This plate closes the free end of a welded box beam in a pipe handling arm and carries the post that holds up one end of a walkway, with about 5 kN downward. The beam's end measures 342.9 mm across and 546.1 mm high, with hard running strips on its sides that are 380.1 mm across and running tracks above and below it, and a roller trolley must pass over the end onto all of them. From the beam's centre, the post has eight 17.5 mm holes at 0 and ±135 mm across and 0 and ±225 mm in height, none in the middle; the inside of the beam can't be reached once it is welded, it stands in salt air, and 12 are needed a year.

Since nobody can hold a nut inside the closed beam, the plate itself must take the threads. At 25.4 mm thick it gives M16 screws 1.6 diameters of thread, far more than 5 kN over eight screws asks for. The eight tapped holes repeat the post's pattern.

The plate is 375 mm wide. That covers the box with room for a weld along the webs, yet stays about 2.5 mm inside the running strips on each side, so the side rollers pass it freely. Its height of 546.1 mm is flush with the flanges and below the tracks. S355 welds to the beam without special care. The outline is plasma-cut, then drilled and tapped, and painted after welding.

CAD program (FreeCAD, mm):

```python
"""Tip plate."""

import FreeCAD as App
import Part
from FreeCAD import Vector

T19 = 19.05
T25 = 25.4
WEB_H = 508
BEAM_TOP = WEB_H / 2 + T19
TIP_W, TIP_BOLTS = 375, [(x, z) for x in (-135, 0, 135) for z in (-225, 0, 225) if x or z]


def holes(diameter, spots, thickness):
    """Cylinders for the holes of a plate that lies evenly about z = 0."""
    return [Part.makeCylinder(diameter / 2, thickness + 2, Vector(x, y, -thickness / 2 - 1))
            for x, y in spots]


tip = Part.makeBox(TIP_W, 2 * BEAM_TOP, T25, Vector(-TIP_W / 2, -BEAM_TOP, -T25 / 2))
tip = tip.cut(holes(16, TIP_BOLTS, T25))

result = tip
Part.show(result)
```
